The far side of a scanner's lower arm shows its raw tube and weld marks. It needs a cover, 25 a year, that survives wiping and the odd knock from a cable. There is no other load.

Measure from the arm's bottom rear edge.

- The tube's face is flat, 130 mm high. The covered length runs to the arm's tip at 2,121 mm.
- Carriage plates stick out sideways at the tube's underside.
- On top, the other side's cover comes across the tube and ends flush with this face. Its upper surface is 132 mm up.
- Over the rear 549 mm an upper cover hangs down to 126 mm.
- Two M6 threads, 65 mm up, at 275 and 1,575 mm forward.
- Thread positions can be 1 mm out.

Nothing here calls for a fold, because the top edge is already closed by the neighbouring cover. So I make it a flat strip of 2 mm DC01, laser-cut and powder-coated, lying on the tube.

It is 2,121 mm long. The lower edge starts 1 mm up, clear of the carriage plates. The upper edge is at 131.7 mm, so it hides the neighbour's cut edge and stays 0.3 mm below its surface, where a cloth will not catch. Over the rear 550 mm it steps down to 125 mm and leaves a 1 mm seam under the upper cover.

Two 8 mm holes take the M6 screws with 1 mm of play each way. The screws are 1,300 mm apart, so the strip must be flat when it arrives; a bowed one could rattle.

CAD program (CadQuery, mm):

```python
"""Far lower cover."""

import cadquery as cq

STAND_TOP = 420
PAD_T = 6
BEAM = 180
BEAM_Z = STAND_TOP + PAD_T + BEAM / 2
SEAT_T = 4
RAIL_Z = BEAM_Z + BEAM / 2 + SEAT_T
BLOCK_H = 30
MOUNT_T = 10
BASE_T = 10
RUBBER_H = 30
BASE_Z = RAIL_Z + BLOCK_H
LOWER_PLATE_Z = BASE_Z + BASE_T
UPPER_PLATE_Z = LOWER_PLATE_Z + MOUNT_T + RUBBER_H
ARM = 130
SKIN_T = 2
SEAM = 1
COVER_HOLE = 8
C_LOW = UPPER_PLATE_Z + MOUNT_T
C_REAR = 1335
THROAT_X = 786
LOWER_TIP = -786
SEAM_Z = 826
C_SIDE = ARM / 2 + SKIN_T
TIP_SCREW_X = -240
LOWER_COVER_XZ = [(x, C_LOW + ARM / 2) for x in (TIP_SCREW_X, 1060)]

tip, throat, top, seam = LOWER_TIP - C_REAR, THROAT_X - SEAM - C_REAR, ARM + SKIN_T, SEAM_Z - SEAM - C_LOW

result = (
    cq.Workplane("XZ", origin=(0, C_SIDE, 0))
    .polyline([(tip, SEAM), (0, SEAM), (0, seam), (throat, seam), (throat, top - 0.3), (tip, top - 0.3)])
    .close()
    .pushPoints([(x - C_REAR, z - C_LOW) for x, z in LOWER_COVER_XZ])
    .circle(COVER_HOLE / 2)
    .extrude(SKIN_T)
)
```
